A small floating drone has a battery lid that is opened after every flight. This part keeps rain, spray and a wave over the deck out of the bay.

- It lies in a rebate round the opening. The rebate's outer edge is 104.4 x 144.7 mm with 7 mm corners; its inner edge is 95.6 x 135.9 mm, on the same centre.
- The rebate is 2.4 mm deep below the face on which the lid rests.
- The lid is hooked at one end and screwed by hand at the other. It can rise and bow, so the gap varies from 2.4 to about 2.85 mm.
- The lid is thin: sealing should take no more than about 80 N in all.
- It stays in the rebate when the lid is off, and has no joint that could leak.
- 150 a year.

The gap changes by almost half a millimetre, so a hard seal would either leak or bend the lid. I choose soft closed-cell EPDM sponge, 4 mm high. It is squeezed 40% where the gap is 2.4 mm and still 29% at 2.85 mm.

The section is 4 mm square, because a tall, narrow strip would roll over when the lid swings down. That leaves 0.2 mm to each edge of the 4.4 mm rebate. The frame measures 104 x 144.3 mm outside. Its face is about 1,890 mm², so a grade that takes 25 kPa at 40% pushes back with roughly 47 N at most.

I cut it as one endless frame from self-adhesive sheet. A strip would be cheaper in material but would have a butt joint. At 150 a year a programmed cut needs no die.

The model, in OpenSCAD:

```openscad
// Hatch gasket. It lies on z = 0, the rebate's floor. The origin is the drone's: the frame's centre is at y = 38.15, and the lid's hooked end is toward -y.

$fn = 96;

TAIL_Y = 114;
DECK_HALF = 56.5;
RIM = 3;
SEAM_Y = -35.5;
COVER_HALF = DECK_HALF - RIM;
GASKET_T = 4;
LAND_W = 4.4;
STOP_W = 1.3;
APRON_T = 2.5;
HATCH_FRONT = SEAM_Y + STOP_W;
HATCH_BACK = TAIL_Y - APRON_T - 1;
HATCH_HALF = COVER_HALF - STOP_W;
HATCH_R = 7;

// The seal line of the battery bay.
module hatch_land(inset) {
    translate([0, (HATCH_FRONT + HATCH_BACK) / 2])
        offset(r = HATCH_R - inset)
            square([2 * (HATCH_HALF - HATCH_R), HATCH_BACK - HATCH_FRONT - 2 * HATCH_R], center = true);
}

inset = (LAND_W - GASKET_T) / 2;
size = GASKET_T;

linear_extrude(height = size)
    difference() {
        hatch_land(inset);
        hatch_land(inset + size);
    }
```
